- Joins the eye of a drive rod to a fork on a robot arm. The rod rocks on it under reversing load.
- Datum: the fork's middle plane; lengths run along the pin's axis.
- Fork: prongs from 40 to 72 mm on both sides, bored 60 mm, with a recess of 78 mm beyond for a head.
- Bearing in the eye: bore 50 mm, from -14 to 14 mm.
- A loose collar lies against each side of the bearing's inner ring and must be clamped there. On the plus side it offers a face at 20 mm, inside a counterbore of 60.2 mm.
- From the minus side comes a sleeve, 60 mm outside and 50 mm inside, open to -47 mm. An M16 screw through it reaches to -13 mm.
- Load: 72 kN across the pin at peak torque.
- Indoors, dusty.
- 1,000 a year.

At 72 kN the pin works mainly in bending. Each prong takes 36 kN, 56 mm from the middle, and the bearing spreads the load over 28 mm. That gives 36 × (56 - 7) = 1.76 kN m, or about 144 MPa in the 50 mm section with its screw hole. The load reverses, so I turn the pin from 42CrMo4.

The 50 mm section at the shoulder bears 36 × (56 - 20) = 1.30 kN m, or 106 MPa. A sharp corner would raise that about threefold, to some 320 MPa, so the root has a radius of 1 mm. This still raises it about 2.3 times, to some 240 MPa, and if the pin ever cracks, it will be there. I have the steel quenched and tempered to at least 900 MPa; turned at this size, it then endures about 300 MPa in reversal. I ask the collar's designer for a chamfer of 1.5 mm on the edge of the bore at the 20 mm face, or the collar would ride on the radius and not on the shoulder.

The diameters step down from one end, so it slides in from one side. A 76 mm head rests in the recess, 60 mm fills the prong, and the shoulder at 20 mm presses on the collar. From there 50 mm runs through the bearing to -45 mm.

An M16 thread, 42 mm deep, in the small end lets the sleeve's screw draw everything together. The 32 mm of engagement is twice the screw's diameter. The full 50 mm runs only from the shoulder to just past the bearing; the small end is 0.04 mm thinner, to slide easily.

The pin is round and its head lies sunk in the recess, so with a plain head it would turn with the screw, which is tightened with 200 N m or more. The outer face of the head therefore has two holes for a pin spanner, 10 mm across, 10 mm deep and 40 mm apart between centres, evenly about the axis. At 200 N m each takes 200 / 0.04 = 5 kN.

CAD program (CadQuery, mm):

```python
"""Drive pin."""

import math
import cadquery as cq

PITCH = {16: 2}
SLIP = 0.04  # play of a pin in its bore
LEAD = 0.8
PRONG_SEAT = 72
DRIVE_SHOULDER = 20
DRIVE_PIN = [(50 - SLIP, -45, -14.5), (50, -14.5, DRIVE_SHOULDER), (60 - SLIP, DRIVE_SHOULDER, PRONG_SEAT), (76, PRONG_SEAT, 79)]
PIN_THREAD_D, PIN_THREAD = 16, 42
SHOULDER_ROOT_R = 1  # a chamfer of 1.5 in the collar's bore clears it
SPANNER_HOLES, SPANNER_HOLE_D, SPANNER_HOLE_DEPTH = [(-20, 0), (20, 0)], 10, 10  # a pin spanner holds the head while the screw is tightened


def turned(profile):
    """A body of revolution about z from (radius, z)."""
    return cq.Workplane("XZ").polyline(profile).close().revolve(360, (0, 0), (0, 1))


def stepped(steps):
    """The (radius, z) profile of a stepped shaft, with a lead-in on each outer corner."""
    profile = []
    for before, (d, z0, z1), after in zip([(0,), *steps], steps, [*steps[1:], (0,)]):
        r = d / 2
        profile += [(r - LEAD, z0), (r, z0 + LEAD)] if d - before[0] > 2 * LEAD else [(r, z0)]
        profile += [(r, z1 - LEAD), (r - LEAD, z1)] if d - after[0] > 2 * LEAD else [(r, z1)]
    return profile


bottom, top = DRIVE_PIN[0][1], DRIVE_PIN[-1][2]
piece = turned([(0, bottom), *stepped(DRIVE_PIN), (0, top)])

# The shoulder's root
reach = DRIVE_PIN[1][0] / 2 + 1
piece = piece.edges(
    cq.selectors.BoxSelector(
        (-reach, -reach, DRIVE_SHOULDER - 0.5), (reach, reach, DRIVE_SHOULDER + 0.5), boundingbox=True
    )
).fillet(SHOULDER_ROOT_R)

# The screw's hole: the full diameter of the drill goes two pitches under the thread
r = PIN_THREAD_D / 2
core = (PIN_THREAD_D - PITCH[PIN_THREAD_D]) / 2
thread_end = bottom + PIN_THREAD
drill_end = thread_end + 2 * PITCH[PIN_THREAD_D]
screw_hole = turned([
    (0, bottom),
    (r, bottom),
    (r, thread_end),
    (core, thread_end),
    (core, drill_end),
    (0, drill_end + core * math.tan(math.radians(20))),
])
piece = piece.cut(screw_hole)

# Spanner holes
r = SPANNER_HOLE_D / 2
spanner_hole = turned([
    (0, 0),
    (0, -SPANNER_HOLE_DEPTH - r * math.tan(math.radians(31))),
    (r, -SPANNER_HOLE_DEPTH),
    (r, 0),
])
for x, y in SPANNER_HOLES:
    piece = piece.cut(spanner_hole.translate((x, y, top)))

result = piece
```
